Six of these form the tread of a 54 mm mecanum wheel on a small indoor rover, and each must roll freely on its own axis.

- Roller axis: 21 mm from the wheel's axis and 45 degrees to it.
- Sits on a brass sleeve, 4 mm outside and 27 mm long, which turns on a fixed pin.
- Bent metal tabs at both ends, 27.56 mm apart inside.
- The wheel should roll with less than 0.5 mm of rise and fall as one roller takes over from the next, 60 degrees on.
- Load up to 17 N on one roller; hard floors, good grip.
- 24,000 a year.

Grip on hard floors asks for rubber, and natural rubber cured directly on the brass sleeve bonds to it with no later assembly.

At the middle the roller must reach the 27 mm tread from an axis at 21 mm, so it is 12 mm across. Towards the ends a straight cylinder would stand out beyond the wheel's circle, so the outline is an arc that falls to 8.3 mm. At the takeover, 30 degrees from the middle, the end still reaches 18.2 + 4.7 + 3.9 = 26.8 mm from the wheel's axis. The wheel sinks about 0.2 mm there.

The rubber is 26.6 mm long, 0.2 mm shorter than the sleeve at each end. The brass therefore meets the tabs and the rubber doesn't drag on them. The wall is 4 mm thick in the middle and 2.15 mm at the ends.

The mould parts at the largest diameter, so both halves draw off along the axis. A shallow V, 0.15 mm deep, runs round that line. The lip that forms it in each half is an undercut, but the rubber, 4 mm thick there, gives by 0.15 mm and lets the lip pass.

The model, in CadQuery:

```python
"""Roller. The barrel follows the wheel's round outline."""

import cadquery as cq

ROLLER_D, ROLLER_END_D, ROLLER_L = 12, 8.3, 26.6
SEAM_W, SEAM_DEEP = 0.5, 0.15  # the mould's parting line round each roller
SLEEVE_D = 4

profile = (
    cq.Sketch()
    .arc((ROLLER_END_D / 2, -ROLLER_L / 2), (ROLLER_D / 2, 0), (ROLLER_END_D / 2, ROLLER_L / 2))
    .segment((SLEEVE_D / 2, ROLLER_L / 2))
    .segment((SLEEVE_D / 2, -ROLLER_L / 2))
    .close()
    .assemble()
    .polygon(
        [
            (ROLLER_D / 2 - SEAM_DEEP, 0),
            (ROLLER_D / 2, -SEAM_W / 2),
            (ROLLER_D / 2, SEAM_W / 2),
            (ROLLER_D / 2 - SEAM_DEEP, 0),
        ],
        mode="s",
    )
)

roller = cq.Workplane("XZ").placeSketch(profile).revolve(360, (0, 0, 0), (0, 1, 0))

result = roller
```
